- Lower half of a see-through storage case for a 200 × 0.725 mm wafer. Touch only the outer 6 mm of its back.
- Datum: middle of the seam, z up, hinge toward +y.
- Wafer front at z = −1.275; four pads in the lid press it down with about 10 N in all.
- Lid rim: octagon, 213 mm across flats, 31.5 mm corner radius. A lip hangs 1.7 mm below the seam, 2.3 mm inside the outline.
- Lid forks: 6 mm wide at x = ±21.25 and ±30.75, 3.2 mm bore on y = 111.5, z = 0, 2.7 mm throat.
- Lid keeper: window 9 mm wide, y = −110.25 to −107.1; outer sill crest at z = 2.2, sloping down outward at 20°.
- A 1.3 mm lead leaves over the rim at 235° from +x, through an 8 mm notch in the lid's rim and lip.
- Stacks into a ring of 64.3 mm inside radius on the lid below.
- Thumb force under 15 N; wafer up to 100 °C.
- 1,000 a year.

Clear, stiff at 100 °C and springy enough for a catch: polycarbonate, injection moulded with 2 mm walls. Everything is shaped for a straight pull, parted at the seam.

- **Nest:** eight ledges carry the wafer from radius 97 mm outward. The nest is 201 mm across, and fences leaning 33° centre a wafer laid 2 mm aside. The floor is dished to lie 4.5 mm below the wafer's middle.
- **Hinges:** 3 mm pins between 3 mm lugs leave each fork 0.25 mm of play per side.
- **Catch:** an upright arm, 1.3 mm thick and 8 mm wide, overlaps the sill by 0.85 mm. Root strain is 1.5 × 1.3 × 0.85 / 8.7² = 2.2 %. A thumb on its top needs about 8 N to bend it, and 2 N more to drag the barb off the sill, which the pads push up: 10 N. The barb's underside matches the 20° sill.
- **Lead:** a vee 1.5 mm deep in the rim sinks it just below the seam.
- **Standing and stacking:** eight corner feet, and a ring of 63.8 mm radius that drops inside the ring below.

The part in CadQuery (millimetres):

```python
"""Base."""

from math import cos, radians, tan
import cadquery as cq

WAFER_T = 0.725
LEAD_D = 1.3
LEAD_ANGLE = 10
CASE_ANGLE, SEAM_Z = -45, 10.5
HALF, CORNER_R, EDGE_R = 106.5, 31.5, 3
WALL, ROOT_R, LAND, DRAFT, SHUT_OFF, PLAY = 2, 0.5, 0.5, 2, 3, 0.25
BASE_DEPTH = 6
CROWN_FOOT_R, CROWN_R, CROWN_H, CROWN_BULGE = 91, 48, 5.5, 0.8
RING_R = 65.5
RING_W = 2.4
RIB_INSET = 5.5
FOOT_W = 1.5  # corner feet
DISH_H = 2.5  # the dished floor keeps a pressing finger off the wafer's back
STACK_PLAY = 0.5  # a ring under the base stands inside the ring of the lid below
LEDGE_W, LEDGE_R = 25, 97
NEST_D, FENCE_W, FENCE_TOP = 201, 2, 1  # wafer pocket 200; its fence slopes like a funnel
SEAT_R, SEAT_W, SEAT_ARC, SEAT_Z = 99.2, 1.4, 30, -2  # ribs under the wafer's edge
GROOVE_DEPTH, GROOVE_FLARE = 1.5, 60  # a vee in the base's rim locates the lead under the lid's notch
TAB_Y, TAB_T, TAB_R, THUMB_X = 112.5, 1.6, 6, 13
HOOK_W, HOOK_Y = 8, 110
HOOK_T = 1.3
HOOK_DEPTH = 8.5
BARB, HOOK_TOP, CATCH_PLAY = 1.1, 6.5, 0.35  # the barb's long ramp is also the pad that a thumb presses
SILL_Z, RAKE = 2.2, 20  # barb and sill slope outward, so that a pull on the lid can't cam the barb off
HINGE_Y, KNUCKLE_R = 111.5, 3
LUG_XS, LUG_W = (16.5, 26, 35.5), 3
PIN_D = 3
CORNER_AT = (HALF - CORNER_R) / cos(radians(22.5))
EXIT_Y = (WALL / 2 - HALF) * tan(radians(LEAD_ANGLE))
BARB_Z = SILL_Z + CATCH_PLAY - (BARB - PLAY) * tan(radians(RAKE))


def octagon(inset=0):
    """Outline of the case."""
    return (
        cq.Sketch()
        .regularPolygon((HALF - inset) / cos(radians(22.5)), 8, 22.5)
        .vertices()
        .fillet(CORNER_R - inset)
    )


def flank(y):
    """Point in line with the octagon's slanting side, which the tabs and gussets continue."""
    return HALF * 2 ** 0.5 - PLAY - abs(y), y


def pan(depth, inset):
    """Solid form of a case half, rising from the seam."""
    return (
        cq.Workplane("XY")
        .placeSketch(octagon(inset))
        .extrude(depth - inset, taper=DRAFT)
        .faces(">Z")
        .edges()
        .fillet(EDGE_R - inset)
    )


def crown(z, height):
    """A case half's shallow dome with its flat middle, standing on z."""
    return (
        cq.Workplane("XZ")
        .moveTo(CROWN_FOOT_R, z)
        .lineTo(0, z)
        .lineTo(0, z + height)
        .lineTo(CROWN_R, z + height)
        .sagittaArc((CROWN_FOOT_R, z), CROWN_BULGE * height / CROWN_H)
        .close()
        .revolve(360, (0, 0, 0), (0, 1, 0))
    )


def curved_rib(radius, arc, width, height):
    """Round-ended rib along an arc that is centred on the x axis."""
    lean = height * tan(radians(DRAFT))
    inner, outer = radius - width / 2, radius + width / 2
    bar = (
        cq.Workplane("XZ")
        .polyline([(inner, 0), (outer, 0), (outer - lean, height), (inner + lean, height)])
        .close()
        .revolve(arc, (0, 0, 0), (0, 1, 0))
        .rotate((0, 0, 0), (0, 0, 1), -arc / 2)
    )
    end = (
        cq.Workplane("XZ")
        .polyline([(inner, 0), (radius, 0), (radius, height), (inner + lean, height)])
        .close()
        .revolve(180, (radius, 0, 0), (radius, 1, 0))
        .rotate((0, 0, 0), (0, 0, 1), -arc / 2)
    )
    return bar.union(end).union(end.mirror("XZ")).faces(">Z").edges().fillet(width / 3)


def blade(section, width):
    """A y-z section, width wide at the seam, with draft on both sides."""
    slab = cq.Workplane("XY").rect(width, 3 * HALF).extrude(SEAM_Z, both=True, taper=SHUT_OFF)
    return section.extrude(width, both=True).intersect(slab)


def hook_section():
    """Spring arm that rises through the keeper, barb outward, from a bracket under the base's wall."""
    back, tip = HOOK_T - HOOK_Y, -HOOK_Y - BARB
    lean, root = HOOK_DEPTH * tan(radians(DRAFT / 2)), WALL - HALF
    hook = (
        cq.Sketch()
        .polygon([
            (root - lean, -HOOK_DEPTH), (root, 0), (-HALF, 0), (-HALF - lean, WALL - HOOK_DEPTH),
            (back + lean, WALL - HOOK_DEPTH), (back, BARB_Z), (back - PLAY, HOOK_TOP), (-HOOK_Y, HOOK_TOP),
            (tip, BARB_Z + LAND), (tip, BARB_Z), (-HOOK_Y, BARB_Z + BARB * tan(radians(RAKE))),
            (lean - HOOK_Y, -HOOK_DEPTH), (root - lean, -HOOK_DEPTH),
        ])
        .vertices(">Y").fillet(ROOT_R).reset()
        .vertices(">>Y[1]").fillet(HOOK_T / 2).reset()
        .vertices("<Y").fillet(HOOK_T).reset()
    )
    return cq.Workplane("YZ").placeSketch(hook)


def lead_groove():
    """Seat for the lead in the base's rim."""
    flare = GROOVE_DEPTH * tan(radians(GROOVE_FLARE))
    return (
        cq.Workplane("YZ")
        .polyline([(-LEAD_D / 2, -GROOVE_DEPTH), (LEAD_D / 2, -GROOVE_DEPTH),
                   (LEAD_D / 2 + flare, 0), (-LEAD_D / 2 - flare, 0)])
        .close()
        .extrude(WALL, both=True)
        .rotate((0, 0, 0), (0, 0, 1), LEAD_ANGLE)
        .translate((WALL / 2 - HALF, EXIT_Y, 0))
        .rotate((0, 0, 0), (0, 0, 1), -CASE_ANGLE)
    )


def at_sides(body):
    """The body at each of the octagon's sides."""
    return cq.Workplane("XY").polarArray(0, 0, 360, 8).eachpoint(lambda loc: body.val().moved(loc))


floor, nest = WALL - BASE_DEPTH, NEST_D / 2

# seat, and the fence that centres the wafer
seat_lean = (SEAT_Z - floor) * tan(radians(DRAFT))
seat = (
    cq.Workplane("XZ")
    .polyline([(SEAT_R - SEAT_W / 2, floor), (SEAT_R + SEAT_W / 2, floor),
               (SEAT_R + SEAT_W / 2 - seat_lean, SEAT_Z), (SEAT_R - SEAT_W / 2 + seat_lean, SEAT_Z)])
    .close()
    .revolve(SEAT_ARC, (0, 0, 0), (0, 1, 0))
    .rotate((0, 0, 0), (0, 0, 1), -SEAT_ARC / 2)
)
ledge = (
    cq.Workplane("XZ")
    .polyline([(LEDGE_R - LAND, floor), (HALF, floor), (HALF, SEAT_Z), (nest + FENCE_W + PLAY, SEAT_Z),
               (nest + FENCE_W, FENCE_TOP), (nest + FENCE_W - LAND, FENCE_TOP), (nest, SEAT_Z + WAFER_T),
               (nest, SEAT_Z), (LEDGE_R, SEAT_Z)])
    .close()
    .revolve(360, (0, 0, 0), (0, 1, 0))
    .intersect(
        cq.Workplane("XY", origin=(0, 0, floor))
        .rect(HALF - WALL / 2, LEDGE_W, centered=(False, True))
        .extrude(FENCE_TOP - floor, taper=DRAFT)
    )
    .union(seat)
)
lug = blade(
    cq.Workplane("YZ")
    .moveTo(HINGE_Y - KNUCKLE_R, 0)
    .lineTo(HALF - WALL / 2, 0)
    .lineTo(HALF - WALL / 2, -KNUCKLE_R)
    .lineTo(HINGE_Y, -KNUCKLE_R)
    .threePointArc((HINGE_Y, KNUCKLE_R), (HINGE_Y - KNUCKLE_R, 0))
    .close(),
    LUG_W,
)
brace = blade(
    cq.Workplane("YZ")
    .polyline([(WALL / 2 - HALF, ROOT_R - HOOK_DEPTH), (-LEDGE_R, -BASE_DEPTH), (-LEDGE_R, floor + LAND),
               (WALL / 2 - HALF, floor + LAND)])
    .close(),
    WALL,
)

foot = curved_rib(CORNER_R - RIB_INSET, 45, FOOT_W, SEAM_Z - BASE_DEPTH).translate((0, 0, BASE_DEPTH))
feet = (
    cq.Workplane("XY")
    .polarArray(CORNER_AT, 22.5, 360, 8)
    .eachpoint(lambda loc: foot.val().moved(loc))
)
base = (
    pan(BASE_DEPTH, 0)
    .union(crown(BASE_DEPTH, DISH_H))
    .cut(pan(BASE_DEPTH, WALL).union(crown(BASE_DEPTH - WALL, DISH_H)))
    .union(feet)
    .rotate((0, 0, 0), (1, 0, 0), 180)
)

# stacking ring, just short of the feet
ring_r, ring_z = RING_R - RING_W / 2 - STACK_PLAY, PLAY - SEAM_Z
ring_h = SEAM_Z - BASE_DEPTH - WALL / 2
ring_lean = ring_h * tan(radians(DRAFT))
base = base.union(
    cq.Workplane("XZ")
    .polyline([(ring_r - FOOT_W + ring_lean, ring_z), (ring_r - ring_lean, ring_z),
               (ring_r, ring_z + ring_h), (ring_r - FOOT_W, ring_z + ring_h)])
    .close()
    .revolve(360, (0, 0, 0), (0, 1, 0))
)

# wafer nest: a ledge at each side, cored from below; tweezers get under the wafer at the corners
core = (
    cq.Workplane("XY", origin=(LEDGE_R + WALL, 0, -BASE_DEPTH))
    .rect(HALF - LEDGE_R, LEDGE_W - 2 * WALL, centered=(False, True))
    .extrude(BASE_DEPTH + SEAT_Z - TAB_T, taper=DRAFT)
)
base = base.union(at_sides(ledge)).cut(at_sides(core)).cut(lead_groove())

# thumb tabs, hinge gussets and the catch
gusset = (
    cq.Workplane("XY")
    .polyline([(LUG_XS[-1], LEDGE_R), flank(LEDGE_R), flank(HINGE_Y + WALL), (LUG_XS[-1], HINGE_Y + WALL)])
    .close()
    .extrude(-TAB_T)
)
tabs = (
    cq.Workplane("XY")
    .polyline([(THUMB_X, -LEDGE_R), (THUMB_X, -TAB_Y), flank(-TAB_Y), flank(-LEDGE_R)])
    .close()
    .extrude(-TAB_T)
    .faces("<Y")
    .edges("|Z")
    .fillet(TAB_R)
    .union(gusset)
)
tabs = (
    tabs.union(tabs.mirror("YZ"))
    .cut(cq.Workplane("XY").placeSketch(octagon(WALL / 2)).extrude(-TAB_T))
)
braces = (  # braces keep the catch's bracket from curling
    cq.Workplane("XY")
    .pushPoints([(-HOOK_W / 4, 0), (HOOK_W / 4, 0)])
    .eachpoint(lambda loc: brace.val().moved(loc))
)
base = base.union(tabs).union(blade(hook_section(), HOOK_W)).union(braces)

# two hinges: three lugs and a pin each
lugs = (
    cq.Workplane("XY")
    .pushPoints([(x, 0) for x in LUG_XS])
    .eachpoint(lambda loc: lug.val().moved(loc))
)
hinge = (
    cq.Workplane("YZ", origin=(LUG_XS[0], HINGE_Y, 0))
    .circle(PIN_D / 2)
    .extrude(LUG_XS[-1] - LUG_XS[0])
    .union(lugs)
)
base = base.union(hinge).union(hinge.mirror("YZ"))

result = base
```
